Rear half of the upright column that leads 40 mm balls up to a ball launcher's swinging head. 20,000 a year, indoors. Datum: table level and the feeder's axis; "ahead" is toward the muzzle, left is that of a player who faces it, in mm.

- Ball duct: 43 clear, in at height 62, up at 177.8 ahead, out forward at 227. Bend radii 76.8 and 42. Another piece forms the duct's front side.
- Side covers: 53 over both, narrowing from height 252 to 35 at 290, each 2 thick, fixed with 2.9 mm tapping screws.
- Base: flat top at 90, M4 threads 89 ahead, 42 apart; taken apart by hand.
- Pan drive plate: 45 wide, 2.5 thick, underside at 256.5, from 178 to 215.9 ahead; goes in from the left.
- Circuit board: 32 x 15, upright behind the upper bend.
- Three 3 mm leads, each with a ring 5.4 across and 2.5 long crimped on, enter from the rear left, at heights 107, 216 and 232, and get pulled.
- Load: 10 N sideways at the muzzle, 326 ahead and 227 up.

The duct itself is the best parting line between the column's two halves. This half then forms the inside of the lower bend and the outside of the upper one, and both curves lie along the mould's sideways pull. It is ABS with 2.7 mm outer walls, a web of the same thickness in the middle and 1.8 mm rails along the duct.

A tongue 3 mm thick lies on the base under two thumbscrews. The side push makes 10 N x 137 mm = 1.4 N m there, or 33 N at one screw. At 12 mm from the column's wall, on 26 mm of width, that is about 10 MPa. The push also lies 237 mm ahead of the screws and turns the column about the vertical: 2.4 N m, or 56 N along the tongue at each screw. That adds about 2 MPa, so about 12 in all, where ABS yields at about 40.

The pan plate slides into a groove 2.9 mm high at its rear edge and under a lip at its front edge, and one screw keeps it there. The board needs only a boss and a peg. The leads lie in notches that are open to the left, so they go in sideways with their plugs on, and the cover shuts them in. The ring on each lead lies inside, behind its notch, and takes the pull. One screw of each cover stands in the upper bend, so their bosses leave a gap for the ball.

The part in build123d (millimetres):

```python
"""Column back. The table is z = 0 and the feeder's axis is z; ahead is -y, and left is -x."""

import functools
import math
from build123d import *

DRAFT, SHUT_OFF = 0.6, 3  # degrees: on walls along a mould's pull unless another is given, and in notches where its halves shut on each other
WALL = 3  # tongue
THIN = 2  # side covers
RIB_COVE = 0.8
TAP_PILOT = 2.3
TAP_WELL = 6.2
BOSS_D = 6.6
FRONT_Y = -101
NOSE_Z = 90
THUMBSCREWS = [(-21, -89), (21, -89)]
BOARD_T = 1.6
COLUMN_BOARD_AT = (-5, -167.3, 249)
COLUMN_BOARD_SCREW, COLUMN_BOARD_PEG, PEG_D = (12, 3.6), (-13, 0), 2.5
COLUMN_HALF, CAP_HALF, TOE_HALF = 26.5, 17.5, 16.5
COLUMN_Z0, TOE_Z, CREASE_Z, COLUMN_Z1 = 1.2, 35, 252, 290
FACE_Y, BACK_Y, BROW_Y, CAP_Y = -202, -150, -219, -165
TOE_BEVEL = (10, 22)
CHIN_Z, INSTEP_Z = 185, NOSE_Z + WALL
RIM, FRAME_WALL, FRAME_COVE, FRAME_DRAFT = 1.6, 2.7, 1.3, 1  # rim round the sunk covers; the frames' wall, its inside corners and inside draft
DUCT_Y, DUCT_Z, DUCT_HALF = -177.8, 62, 21.5
ELBOW_R, RAIL_HALF = 42, 12  # upper bend; half the width of the duct's rails
ELBOW_SCREW = (-156.5, 193)
BACK_SCREWS = [(-169.5, 282), (-212, 264), ELBOW_SCREW, (-110, 87.3)]
FRONT_SCREWS = [(-211, 191.5), (-194.5, 100), (-110, 29), (-174, 29)]
SCREW_SINK = 3
TONGUE_Y = -81
LEAD_NOTCH = 3.6
LEAD_X = -21.6  # the leads are laid into notches in the left rim, which the cover closes
LEAD_ENTRIES = [(BACK_Y - 1.4, 216), (BACK_Y - 1.4, 232), (-136.5, 107)]  # lower wheel, upper wheel, column lead
AXIS_Z, PAN_Y = 227, -212
WINDOW_HALF, WINDOW_Y = 25.6, -201
PLATE_Z = 256.5
PLATE_T = 2.5
PLATE_Y = (-215.9, -178)
PLATE_SCREW = (-182, 264.3)
ALONG_Y = Plane((0, 0, 0), x_dir=(1, 0, 0), z_dir=(0, -1, 0))  # x across, y up, z forward


def prism(outline, start, end, plane=Plane.XY, draft=DRAFT):
    """The outline, true to size at start, drawn along the plane's normal to end; it narrows by the draft."""
    solid = Solid.extrude_taper(outline.face(), (0, 0, abs(end - start)), draft) if draft else Solid.extrude(outline.face(), (0, 0, abs(end - start)))
    return (solid.mirror(Plane.XY) if end < start else solid).transform_shape(plane.offset(start).reverse_transform)


def post(d, start, end, plane=Plane.XY, draft=DRAFT):
    """A round boss or hole, d across at start; it narrows toward end by the draft."""
    foot = Plane(plane.offset(start).origin, plane.x_dir, plane.z_dir * math.copysign(1, end - start))
    length = abs(end - start)
    return Solid.make_cone(d / 2, d / 2 - length * math.tan(math.radians(draft)), length, foot) if draft else Solid.make_cylinder(d / 2, length, foot)


def edges_at(shape, level, plane=Plane.XY):
    """The edges that lie in the plane at this level."""
    return shape.edges().filter_by(lambda edge: all(abs(plane.to_local_coords(edge @ t).Z - level) < 1e-4 for t in (0, 0.4, 1)))


def pocket(outline, start, end, cove, plane=Plane.XY, draft=DRAFT):
    """A prism with a rounded end, which leaves a cove round the floor that it cuts."""
    solid = prism(outline, start, end, plane, draft)
    return solid.fillet(cove, edges_at(solid, end, plane))


def rooted(solid, level, cove, plane=Plane.XY):
    """A wall, rib or boss that stands on the plane at this level, with a cove round its root."""
    up = math.copysign(1, plane.to_local_coords(solid.center()).Z - level)
    floor = prism(oblong(-500, 500, -500, 500), level, level - up * WALL, plane, 0)
    both = solid.fuse(floor)
    return both.fillet(cove, edges_at(both, level, plane).filter_by(lambda edge: edge.length < 1000)).cut(floor)


def oblong(x0, x1, y0, y1, corner=0):
    with BuildSketch() as outline:
        with Locations(((x0 + x1) / 2, (y0 + y1) / 2)):
            Rectangle(abs(x1 - x0), abs(y1 - y0))
        if corner:
            fillet(outline.vertices(), corner)
    return outline.sketch


def inset(outline, amount):
    with BuildSketch() as smaller:
        add(outline)
        offset(amount=-amount, kind=Kind.INTERSECTION)
    return smaller.sketch


@functools.cache
def column_side(less=0):
    chin, instep = FACE_Y - BROW_Y, FRONT_Y - BACK_Y
    with BuildSketch() as side:
        with BuildLine():
            Polyline((FACE_Y, CHIN_Z - chin), (FACE_Y, TOE_BEVEL[1]), (FACE_Y + TOE_BEVEL[0], COLUMN_Z0), (FRONT_Y, COLUMN_Z0), (FRONT_Y, INSTEP_Z))
            RadiusArc((FRONT_Y, INSTEP_Z), (BACK_Y, INSTEP_Z + instep), instep)
            Polyline((BACK_Y, INSTEP_Z + instep), (BACK_Y, CREASE_Z), (CAP_Y, COLUMN_Z1), (BROW_Y, COLUMN_Z1), (BROW_Y, CHIN_Z))
            RadiusArc((BROW_Y, CHIN_Z), (FACE_Y, CHIN_Z - chin), chin)
        make_face()
    return inset(side.sketch, less) if less else side.sketch


def half_width(z):
    if z > CREASE_Z:
        return COLUMN_HALF - (COLUMN_HALF - CAP_HALF) * (z - CREASE_Z) / (COLUMN_Z1 - CREASE_Z)
    return COLUMN_HALF - (COLUMN_HALF - TOE_HALF) * max(TOE_Z - z, 0) / (TOE_Z - COLUMN_Z0)


def column_width(less=0):
    """All that lies between the column's two sides, less a wall."""
    right = [(half_width(z) - less, z) for z in (COLUMN_Z0 - 20, TOE_Z, CREASE_Z, COLUMN_Z1 + 20)]
    with BuildPart() as width:
        with BuildSketch(ALONG_Y.offset(50)):
            Polygon(*right, *[(-x, z) for x, z in reversed(right)], align=None)
        extrude(amount=200)
    return width.part


def duct_side(half, start_y=FRONT_Y + 8, end_z=None):
    """A band along the duct: in at the foot, up the column and, without end_z, out through the window."""
    bend = FRONT_Y - DUCT_Y
    with BuildSketch() as band:
        with Locations((FRONT_Y, DUCT_Z + bend)):
            Circle(bend + half)
            Circle(bend - half, mode=Mode.SUBTRACT)
        add(oblong(min(start_y, FRONT_Y), BROW_Y, 0, DUCT_Z + bend), mode=Mode.INTERSECT)
        add(oblong(DUCT_Y - half, DUCT_Y + half, DUCT_Z + bend, end_z or AXIS_Z - ELBOW_R))
        if not end_z:
            add(oblong(FRONT_Y, start_y, DUCT_Z - half, DUCT_Z + half))
            add(elbow_side(half))
    return band.sketch


def elbow_side(half):
    with BuildSketch() as elbow:
        with Locations((DUCT_Y - ELBOW_R, AXIS_Z - ELBOW_R)):
            Circle(ELBOW_R + half)
            Circle(ELBOW_R - half, mode=Mode.SUBTRACT)
            Rectangle(2 * ELBOW_R, 2 * ELBOW_R, align=Align.MIN, mode=Mode.INTERSECT)
    return elbow.sketch


def both_sides(*solids):
    return [*solids, *[solid.mirror(Plane.YZ) for solid in solids]]


def screw_seat(z):
    return half_width(z) - SCREW_SINK


def sideways(y, z):
    return Plane((0, y, z), x_dir=(0, 1, 0), z_dir=(1, 0, 0))


def boss_side(y, z):
    """A screw's boss; one that stands near the outer wall runs into it."""
    apart, wall, _ = column_side().wire().distance_to_with_closest_points((y, z))
    with BuildSketch() as boss:
        if apart < BOSS_D + 0.7:
            SlotCenterPoint((wall + Vector(y, z)) / 2, (y, z), BOSS_D)
        else:
            with Locations((y, z)):
                Circle(BOSS_D / 2)
    return boss.sketch


def frame_core():
    """What the frames' core takes on the left. It leans by the shut-off within the outer wall, and so parts that wall's two ends on a slant."""
    return prism(column_side(RIM / 2), -COLUMN_HALF, 0, Plane.YZ, SHUT_OFF)


def duct_cuts():
    """The duct and the window for the swinging head: drafted from the right all the way, and from the left as far as the core reaches."""
    window = oblong(BROW_Y - 9, WINDOW_Y, AXIS_Z - WINDOW_HALF, AXIS_Z + WINDOW_HALF)
    return [cut for outline in (duct_side(DUCT_HALF), window)
            for cut in (prism(outline, COLUMN_HALF, -COLUMN_HALF, Plane.YZ), prism(outline, -COLUMN_HALF, 0, Plane.YZ) & frame_core())]


def elbow_gap(end_y, draft=DRAFT):
    """The room for the ball between the elbow screw's two bosses, which stand in the duct's corners."""
    y, z = ELBOW_SCREW
    return prism(oblong(-RAIL_HALF, RAIL_HALF, z - 4.5, z + 4.5), BOSS_D - y, -end_y, ALONG_Y, draft)


@functools.cache
def column_frames():
    """The front and the back frame, which the duct parts from each other."""
    screws, web = BACK_SCREWS + FRONT_SCREWS, FRAME_WALL / 2
    rail, bosses = prism(duct_side(DUCT_HALF + 1.8), 0, RAIL_HALF, Plane.YZ), [prism(boss_side(y, z), 0, screw_seat(z) - 1.8, Plane.YZ) for y, z in screws]
    with BuildSketch() as inside:
        add(column_side(FRAME_WALL))
        fillet(inside.vertices().filter_by(lambda v: not INSTEP_Z < v.Y < CHIN_Z), FRAME_COVE + 0.5)
    with BuildSketch() as opening:  # round the pan drive
        add(oblong(BROW_Y, PLATE_Y[1], AXIS_Z, PLATE_Z + PLATE_T + 2))
        add(oblong(PAN_Y + 6, PLATE_Y[1], AXIS_Z, COLUMN_Z1 - FRAME_WALL, 7))
    with BuildPart() as ribs:  # the right half of the web, the duct's rails and the bosses
        add(prism(column_side(RIM), 0, web + 2 * FRAME_COVE, Plane.YZ, 0))
        add(pocket(inside.sketch, COLUMN_HALF, web, FRAME_COVE, Plane.YZ, FRAME_DRAFT), mode=Mode.SUBTRACT)
        add(rooted(rail, web, FRAME_COVE, Plane.YZ))
        add([rooted(boss, web, RIB_COVE, Plane.YZ) for boss in bosses])
        add(prism(opening.sketch, 0, COLUMN_HALF, Plane.YZ, 0), mode=Mode.SUBTRACT)
        add([rail, *bosses])
        add(prism(column_side(RIM), 0, COLUMN_HALF, Plane.YZ, 0), mode=Mode.INTERSECT)
    with BuildPart() as corners:
        add(both_sides(prism(boss_side(*ELBOW_SCREW), 0, screw_seat(ELBOW_SCREW[1]) - 1.8, Plane.YZ)))
        add(elbow_gap(BACK_Y + 1), mode=Mode.SUBTRACT)
    with BuildPart() as frames:
        add(prism(column_side(), -COLUMN_HALF, COLUMN_HALF, Plane.YZ))
        add(column_width(), mode=Mode.INTERSECT)
        add(both_sides(prism(inside.sketch, COLUMN_HALF, 0, Plane.YZ, FRAME_DRAFT)), mode=Mode.SUBTRACT)
        add(both_sides(ribs.part))
        for cut in duct_cuts():
            add(cut - corners.part, mode=Mode.SUBTRACT)
        add(cover_room(), mode=Mode.SUBTRACT)
        add(both_sides(*[post(TAP_WELL + 2.7, half_width(z) + 1.5, screw_seat(z) - 1.8, sideways(y, z), 1) for y, z in screws]), mode=Mode.SUBTRACT)
        add(both_sides(*[post(TAP_PILOT, screw_seat(z) - 1.8, RAIL_HALF + 1.2 if (y, z) == ELBOW_SCREW else web, sideways(y, z)) for y, z in screws]), mode=Mode.SUBTRACT)
    return frames.solids().sort_by(Axis.Z)


def cover_room():
    with BuildPart() as room:
        add(prism(column_side(RIM), -COLUMN_HALF - 1, COLUMN_HALF + 1, Plane.YZ, 0))
        add(column_width(THIN), mode=Mode.SUBTRACT)
    return room.part


def lead_notches():
    half = LEAD_NOTCH / 2 + 0.3
    return [prism(oblong(y - reach, y + reach, z - half, z + half), -COLUMN_HALF - 0.5, LEAD_X + LEAD_NOTCH / 2, Plane.YZ, SHUT_OFF)
            for (y, z), reach in zip(LEAD_ENTRIES, (3, 3, 5.5))]


COLUMN_BOARD = Plane(COLUMN_BOARD_AT, x_dir=(0, 0, 1), z_dir=(-1, 0, 0))

low, high = PLATE_Z, PLATE_Z + PLATE_T
screw, peg = (COLUMN_BOARD.shift_origin(COLUMN_BOARD.from_local_coords(at)) for at in (COLUMN_BOARD_SCREW, COLUMN_BOARD_PEG))
with BuildSketch() as plate_boss:
    SlotCenterPoint((PLATE_SCREW[0] + 1.2, PLATE_SCREW[1]), PLATE_SCREW, BOSS_D)
with BuildPart() as back:
    add(column_frames()[1])
    # Rear groove, front lip and screw boss for the pan plate
    add(both_sides(prism(oblong(BROW_Y + 2, PAN_Y, high, high + 2.2), 0, RAIL_HALF, Plane.YZ)))
    add(both_sides(prism(oblong(PLATE_Y[1] - 3, PLATE_Y[1] + 2.2, low - 2.2, high + 2.2), 0, RAIL_HALF, Plane.YZ)))
    add(both_sides(prism(oblong(PLATE_Y[0] - 0.25, PLATE_Y[1] + 0.25, low - 0.15, high + 0.25), RAIL_HALF + 1, 0, Plane.YZ)), mode=Mode.SUBTRACT)
    add(prism(plate_boss.sketch, 0, -RAIL_HALF, Plane.YZ))
    add(post(TAP_PILOT, -RAIL_HALF, -THIN, sideways(*PLATE_SCREW)), mode=Mode.SUBTRACT)
    # Boss and peg for the column board
    add([*[rooted(post(d, COLUMN_BOARD_AT[0], 0, at), COLUMN_BOARD_AT[0] + FRAME_WALL / 2, RIB_COVE, at) for d, at in ((BOSS_D + 0.2, screw), (PEG_D + 1.6, peg))],
         post(PEG_D - 0.2, 0, BOARD_T + 1, peg, 3)])
    add([post(TAP_PILOT + 0.1, end, COLUMN_BOARD_AT[0], screw, 1) for end in (0, 2 * COLUMN_BOARD_AT[0])], mode=Mode.SUBTRACT)
    # Tongue that the thumbscrews clamp on the base
    add(prism(oblong(-COLUMN_HALF + THIN + 0.3, COLUMN_HALF - THIN - 0.3, FRONT_Y - 2, FRONT_Y + 4), NOSE_Z, INSTEP_Z, draft=0))
    fillet(edges_at(back.part, NOSE_Z).sort_by_distance((0, FRONT_Y, NOSE_Z))[0], FRAME_COVE)
    with BuildSketch(Plane.XY.offset(NOSE_Z)):
        add(oblong(-COLUMN_HALF, COLUMN_HALF, FRONT_Y + 1, TONGUE_Y, 2))
        with Locations(*THUMBSCREWS):
            Circle(2.2, mode=Mode.SUBTRACT)
    extrude(amount=WALL)
    add(lead_notches(), mode=Mode.SUBTRACT)

result = back.part
```
